Chips and coolant must not get in under the front of a machining centre's table, which is 1000 mm long and travels 800 mm sideways at up to 0.8 m/s with this guard on it. Measured from the table's upper front edge, the table's front face goes down 100 mm, and the telescopic covers that join on at both ends have this outline: a 45° slope down to a point 45 mm in front and 60 mm below, then straight down to 195 mm below. Two stays under the table, 472 mm to each side of its middle, offer upright faces 43 mm in front of the table, from 100 to 195 mm below the edge; work and fixtures may overhang the edge, and 120 guards are needed a year.

The guard carries the covers' outline on across the table, so that chips meet no step at the joints. One strip of 2 mm stainless steel 304, laser cut and bent, does this. It stays bare, because sharp chips would scratch paint off and let the coolant at the steel.

From the top it has a 16 mm upright edge against the table, a 45° slope and a 135 mm apron. The two bends also stiffen it along its 996 mm, which leaves 2 mm to the cover at each end. Left open, these two gaps would let coolant and fine chips in down the slope and the apron, 196 mm each. Both are therefore filled flush over their whole length with coolant-proof polyurethane sealant, once the covers too are screwed to the table. The first box of each cover is fixed to the table, as the guard is, so nothing moves in the gap. To take the guard off, the fitter cuts the sealant, and fills the gaps afresh afterwards.

Five M5 button screws at 240 mm pitch hold the upper edge. It ends 1 mm below the table's top, and the screw heads stay below that surface as well, so an overhanging fixture touches neither. One more screw at each stay holds the lower edge. Without these the apron would hang free from its top edge and shake whenever the table reverses.

CAD program (CadQuery, mm):

```python
"""Table skirt.

The origin is on the floor under the middle of the table; y points to the rear and z up.
The table's upper front edge lies at y = -250, z = 935.
"""

import math
import cadquery as cq

TABLE_TOP = 935
TABLE_LENGTH, TABLE_WIDTH = 1000, 500
SHEET = 2
CLEARANCE = 5.5  # ISO 273, medium

SKIRT_FRONT, SKIRT_KNEE, SKIRT_FOOT = -295, 875, 740

face = -TABLE_WIDTH / 2 - SHEET
bend = SKIRT_KNEE + face - SKIRT_FRONT
mitre = SHEET * math.tan(math.radians(22.5))

# Bent sheet, as a section of (y, z)
near = [(SKIRT_FRONT, SKIRT_FOOT), (SKIRT_FRONT, SKIRT_KNEE), (face, bend), (face, TABLE_TOP - 1)]
far = [
    (SKIRT_FRONT + SHEET, SKIRT_FOOT),
    (SKIRT_FRONT + SHEET, SKIRT_KNEE - mitre),
    (face + SHEET, bend - mitre),
    (face + SHEET, TABLE_TOP - 1),
]


def corner(point):
    """The edge along x through a corner of the section."""
    return cq.selectors.NearestToPointSelector((0, *point))


skirt = (
    cq.Workplane("YZ")
    .polyline(near + far[::-1])
    .close()
    .extrude((TABLE_LENGTH - 4) / 2, both=True)  # leaves 2 mm for sealant at each end
    .edges(corner(near[1]) + corner(far[2]))
    .fillet(2 * SHEET)
    .edges(corner(far[1]) + corner(near[2]))
    .fillet(SHEET)
)

# Clearance holes
skirt = (
    skirt.copyWorkplane(cq.Workplane("XZ", origin=(0, face, TABLE_TOP - 7)))
    .rarray(240, 1, 5, 1)
    .hole(CLEARANCE, SHEET)
)
skirt = (
    skirt.copyWorkplane(cq.Workplane("XZ", origin=(0, SKIRT_FRONT, SKIRT_FOOT + 12)))
    .rarray(944, 1, 2, 1)
    .hole(CLEARANCE, SHEET)
)

result = skirt
```
